Two of these parts, 110 mm apart, form the spine of a scrap grab's tine; 560 are needed a year, and they are scraped by the load and repaired by welding. In millimetres from the hinge axis, x outward and y up with the tine nearly shut, each carries a 105 mm hub at (0, 0) and a 76 mm boss for the cylinder at (488, -163), follows a blade whose back is an arc of radius 480 about (-5, -713) from 46 to -59 degrees and above that straight to (83, -130), and ends on the rear face of a wear tip, from (-44, -1367) to (-60, -1288). The tip's point, at (-265, -1410), presses each part with up to 20 kN square to the line from the hinge, a wall stands at x = -97 beside the hinge, and nothing may reach beyond x = 735.

The part works as a curved beam from hinge to tip, so its depth matters most. I laser cut it from 20 mm S355, which is easy to weld in the yard.

The blade fixes the inner edge. For the outer edge I choose an arc of radius 620 about (70, -713), which reaches x = 690. It leaves about 215 mm of depth where the bend is stressed most. There the tip's force has a lever of 1.01 m, and 20 kN × 1.01 m / (20 × 215² / 6 mm³) = 131 MPa; the curve raises this to about 149 MPa at the inner edge. The bending stress is highest at the wear tip, where the part is only 64 mm deep: 20 kN × 0.113 m / (20 × 64² / 6 mm³) = 166 MPa. With 15 MPa of direct stress that makes 181 MPa, about half of the 345 MPa at which this plate yields.

Round the hinge the edge has a radius of 90 mm, 7 mm clear of the wall. The two holes are 0.3 mm larger than hub and boss, so these slip in before welding, and their bores are finished afterwards.

The part in CadQuery (millimetres):

```python
"""Side plate."""

import math
import cadquery as cq

ROD_PIN = (488, -163)                       # from the hinge, outward and up
WELD_GAP = 0.15
SIDE_T = 20
ROOT_R = 90
TOP_EDGE = -21.5                            # heading of the edge from the hinge to the rod pin's corner
BACK_CENTRE = (70, -713)
BACK_R = 620
BACK_FROM = 13
BACK_TO = -79
BLADE_T, BLADE_CENTRE, BLADE_R, BLADE_FROM, BLADE_TO = 15, (-5, -713), 480, 46, -59
BLADE_START = 150                           # along the blade, from the hinge
TIP_T = 80
HUB_D = 105
BOSS_D = 76


def sin(degrees):
    return math.sin(math.radians(degrees))


def cos(degrees):
    return math.cos(math.radians(degrees))


def polar(length, degrees):
    return cq.Vector(length * cos(degrees), length * sin(degrees))


def heading(v):
    return math.degrees(math.atan2(v.y, v.x))


def crossing(a, a_way, b, b_way):
    """Where the line through a with heading a_way meets the one through b."""
    return a + polar((b - a).dot(polar(1, b_way + 90)) / sin(a_way - b_way), a_way)


def touching(point, radius, side):
    """Where a line from point touches a circle about the origin; side 1 is anticlockwise from the point."""
    return polar(radius, heading(point) + side * math.degrees(math.acos(radius / point.Length)))


TOP_START = polar(ROOT_R, TOP_EDGE + 90)
BACK_ARC = [cq.Vector(BACK_CENTRE) + polar(BACK_R, a) for a in (BACK_FROM, (BACK_FROM + BACK_TO) / 2, BACK_TO)]
BLADE_ARC = [cq.Vector(BLADE_CENTRE) + polar(BLADE_R, a) for a in (BLADE_FROM, (BLADE_FROM + BLADE_TO) / 2, BLADE_TO)]
APEX = crossing(TOP_START, TOP_EDGE, BACK_ARC[0], BACK_FROM - 90)
BLADE_LEAD = BLADE_ARC[0].dot(polar(1, BLADE_FROM - 90)) - BLADE_START
BLADE_ROOT = BLADE_ARC[0] - polar(BLADE_LEAD, BLADE_FROM - 90)
BLADE_FACE = BLADE_ARC[2] - polar(BLADE_T, BLADE_TO)
TIP_CROWN = crossing(BLADE_FACE, BLADE_TO - 90, BACK_ARC[2] - polar(TIP_T, BACK_TO), BACK_TO - 90)
TIP_ROOT = TIP_CROWN + polar(TIP_T, BACK_TO)

nose = crossing(BLADE_ARC[2], BLADE_TO - 90, TIP_ROOT, BACK_TO)
under = touching(BLADE_ROOT, ROOT_R, -1)

plate = (
    cq.Workplane("XY")
    .moveTo(TOP_START.x, TOP_START.y)
    .lineTo(APEX.x, APEX.y)
    .lineTo(BACK_ARC[0].x, BACK_ARC[0].y)
    .threePointArc(BACK_ARC[1], BACK_ARC[2])
    .lineTo(TIP_ROOT.x, TIP_ROOT.y)
    .lineTo(nose.x, nose.y)
    .lineTo(BLADE_ARC[2].x, BLADE_ARC[2].y)
    .threePointArc(BLADE_ARC[1], BLADE_ARC[0])
    .lineTo(BLADE_ROOT.x, BLADE_ROOT.y)
    .lineTo(under.x, under.y)
    .threePointArc((-ROOT_R, 0), TOP_START)
    .close()
    .extrude(SIDE_T)
    .edges(cq.selectors.NearestToPointSelector((APEX.x, APEX.y, SIDE_T / 2)))
    .fillet(25)
)

result = (
    plate.faces(">Z")
    .workplane(origin=(0, 0, 0))
    .hole(HUB_D + 2 * WELD_GAP)
    .pushPoints([ROD_PIN])
    .hole(BOSS_D + 2 * WELD_GAP)
)
```
